- Lower deck of a rolling welding table. It carries the heavy units and joins the four legs to the casters. 120 a year.
- Datum: centre of its underside; x across, y to the rear, mm.
- Legs: steel angles with inside faces at x = ±318 and y = ±508 and an inside bend radius of 5. Their M8 bolts lie 19 above the datum, at y = ±471 on the side faces and x = ±281 on the end faces.
- Casters below, centred at (±220, ±380): plates 82 x 102, M8 bolts on 60 x 80.
- On top, with M8 threads in their feet: power source, 68 kg, at (±150, -434) and (±150, 136); controller, 20 kg, at (±150, 231) and (±150, 441); contactor box at (-262, 225) and (-262, 305).
- M8 earth terminal at (-290, 120). The rear left leg's two bolts earth the frame from the shelf.
- Each leg brings 540 N on average. When two opposite casters carry the cart, the rear one takes 1,300 N from the legs, since a robot arm stands at the rear.
- Workshop floor, sparks and dust.

The load comes in at the edges and leaves at casters set further in, so the sheet between them bends. From the side face to the caster plate's edge is 57 mm. With 1,300 N over the plate's 102 mm length, 5 mm sheet sees 74,100 / 425 = 174 MPa. At 3 mm it would be about 480 MPa, over S235's 235.

One laser-cut blank with four lips folded up does the whole job. The lips are 35 mm high, take the leg bolts and stiffen the edges. They stop 13 mm short of each corner, which clears the bend inside the leg and leaves the corners open for folding.

The lip holes begin only 4.5 mm above the bend, so they are drilled after folding; cut in the flat, they could be drawn out of round. All holes are 9 mm for M8. The shelf is powder coated, with the earth point and the spots round the rear left leg's two bolts masked.

CAD program (build123d, mm):

```python
"""Shelf."""

import math
from collections import namedtuple
from functools import cache
from build123d import *

FRAME_X = 323
FRAME_Y = 513
LEG_T = 5
LEG_BOLT = 42
INNER_X, INNER_Y = FRAME_X - LEG_T, FRAME_Y - LEG_T
SHELF_Z, SHELF_LIP, SHELF_BOLT_Z = 176, 35, 195
SHELF_T = 5  # on its casters, the whole cart stands on the shelf
CASTER_X = 220
CASTER_Y = 380
CASTER_BOLTS = (60, 80)
WELDER_L = 630
WELDER_Y = -464
WELDER_FEET = [(x * 150, WELDER_Y + y) for x in (-1, 1) for y in (30, WELDER_L - 30)]
CONTROL_Y = 336
CONTROL_FEET = [(x * 150, CONTROL_Y + y * 105) for x in (-1, 1) for y in (-1, 1)]
EARTH_BOLT = (-290, 120)
CONTACTOR_AT = (-262, 265)
CONTACTOR_FEET = [(CONTACTOR_AT[0], CONTACTOR_AT[1] + y) for y in (-40, 40)]
PITCH = {3: 0.5, 4: 0.7, 5: 0.8, 6: 1, 8: 1.25, 10: 1.5, 12: 1.75, 16: 1.5, 20: 1.5, 24: 1.5, 50: 1.5}
CLEAR = {3: 3.4, 4: 4.5, 5: 5.5, 6: 6.6, 8: 9, 10: 11, 12: 13.5}
POINT = math.tan(math.radians(31))  # a 118 degree drill point
Holes = namedtuple("Holes", "at points d depth kind through bore sink", defaults=["drill", True, None, None])


def radial(radius, z, angle=0):
    """A place on a cylinder, with z pointing outward."""
    return Rot(0, 0, angle) * Pos(radius, 0, z) * Rot(0, 90, 0)


def tap_drill(d):
    return round(d - PITCH[d] + 0.001, 1)


def drilled_depth(h):
    """How far the drill goes at full diameter."""
    return h.depth + (0 if h.through else {"drill": 0, "tap": 2 * PITCH.get(h.d, 0), "ream": 1}[h.kind])


def chamfered(points):
    """A closed outline in which (a, b, c) is the corner (a, b) with a chamfer c."""
    out = []
    for k, p in enumerate(points):
        here = Vector(p[0], p[1])
        if len(p) == 2:
            out.append((p[0], p[1]))
            continue
        for q in (points[k - 1], points[(k + 1) % len(points)]):
            v = here + (Vector(q[0], q[1]) - here).normalized() * p[2]
            out.append((v.X, v.Y))
    return out


def half_section(profile):
    """The sketch to revolve about z, from (diameter, z) corners."""
    return Plane.XZ * Face(Wire.make_polygon(chamfered([(p[0] / 2, *p[1:]) for p in profile])))


def turned(profile):
    return Solid.revolve(half_section(profile), 360, Axis.Z)


def hole_tool(h):
    core = {"drill": h.d, "tap": h.d if h.kind != "tap" else tap_drill(h.d), "ream": h.d - 0.2}[h.kind]
    mouth = [(h.d, 0)]
    if h.bore:
        mouth = [(h.bore[0], 0), (h.bore[0], -h.bore[1]), (h.d, -h.bore[1])]
    if h.sink:
        mouth = [(h.sink, 0), (h.d, (h.d - h.sink) / 2)]
    deep = drilled_depth(h)
    floor = [(0, -deep)] if h.through else [(core, -h.depth), (core, -deep)] * (deep > h.depth) + [(0, -deep - core / 2 * POINT)]
    return turned([(0, 2), (mouth[0][0], 2), *mouth, (h.d, -h.depth), *floor])


def drill(*sets):
    """Cuts sets of holes in the part that is being built."""
    add([hole_tool(h).moved(h.at * Pos(*p)) for h in sets for p in h.points], mode=Mode.SUBTRACT)


def outline(points):
    """A flat face; (a, b, r) is a corner with the radius r."""
    face = Face(Wire.make_polygon([p[:2] for p in points]))
    for p in points:
        if len(p) == 3:
            face = face.fillet_2d(p[2], [face.vertices().sort_by_distance(p[:2])[0]])
    return face if face.normal_at().Z > 0 else -face


def folded(points, thickness):
    """The section of a bent sheet: points run along one face, the metal lies to their left, and the inner radius is one thickness."""
    path = [Vector(*p) for p in points]
    ways = [(b - a).normalized() for a, b in zip(path, path[1:])]
    near, far = [], []
    for k, p in enumerate(path):
        a, b = ways[max(k - 1, 0)], ways[min(k, len(ways) - 1)]
        q = p + Vector(-a.Y - b.Y, a.X + b.X) * (thickness / (1 + a.dot(b)))
        turn = a.cross(b).Z
        radii = () if abs(turn) < 1e-6 else (2 * thickness, thickness) if turn > 0 else (thickness, 2 * thickness)
        near.append((p.X, p.Y, *radii[:1]))
        far.append((q.X, q.Y, *radii[1:]))
    return outline(near + far[::-1])


def pierce(plane, points, d, reach=12):
    """Cuts round holes through the sheet that lies on that plane."""
    add([Solid.make_cylinder(d / 2, 2 * reach).moved(plane.location * Pos(*p, -reach)) for p in points], mode=Mode.SUBTRACT)


def square(pitch_x, pitch_y):
    return [(x * pitch_x / 2, y * pitch_y / 2) for x in (-1, 1) for y in (-1, 1)]


CASTERS = [(x * CASTER_X, y * CASTER_Y) for y in (-1, 1) for x in (-1, 1)]


def shelf_lip_holes():
    """They lie so near the bends that they are drilled after folding."""
    lips = [(turn, INNER_X, FRAME_Y) for turn in (0, 180)] + [(turn, INNER_Y, FRAME_X) for turn in (90, 270)]
    return [Holes(radial(out, SHELF_BOLT_Z - SHELF_Z, turn), [(0, end * (across - LEG_BOLT)) for end in (-1, 1)], CLEAR[8], SHELF_T + 1) for turn, out, across in lips]


@cache
def folded_shelf():
    with BuildPart() as part:
        for plane, across, along in ((Plane.XZ, INNER_X, INNER_Y), (Plane.YZ, INNER_Y, INNER_X)):
            extrude(plane * folded([(-across, SHELF_LIP), (-across, 0), (across, 0), (across, SHELF_LIP)], SHELF_T), amount=along - 2 * SHELF_T - 3, both=True)
        pierce(Plane.XY, [(x + u, y + v) for x, y in CASTERS for u, v in square(*CASTER_BOLTS)] + WELDER_FEET + CONTROL_FEET + CONTACTOR_FEET + [EARTH_BOLT], CLEAR[8])
    return part.part


@cache
def make_shelf():
    with BuildPart() as part:
        add(folded_shelf())
        drill(*shelf_lip_holes())
    return part.part


result = make_shelf()
```
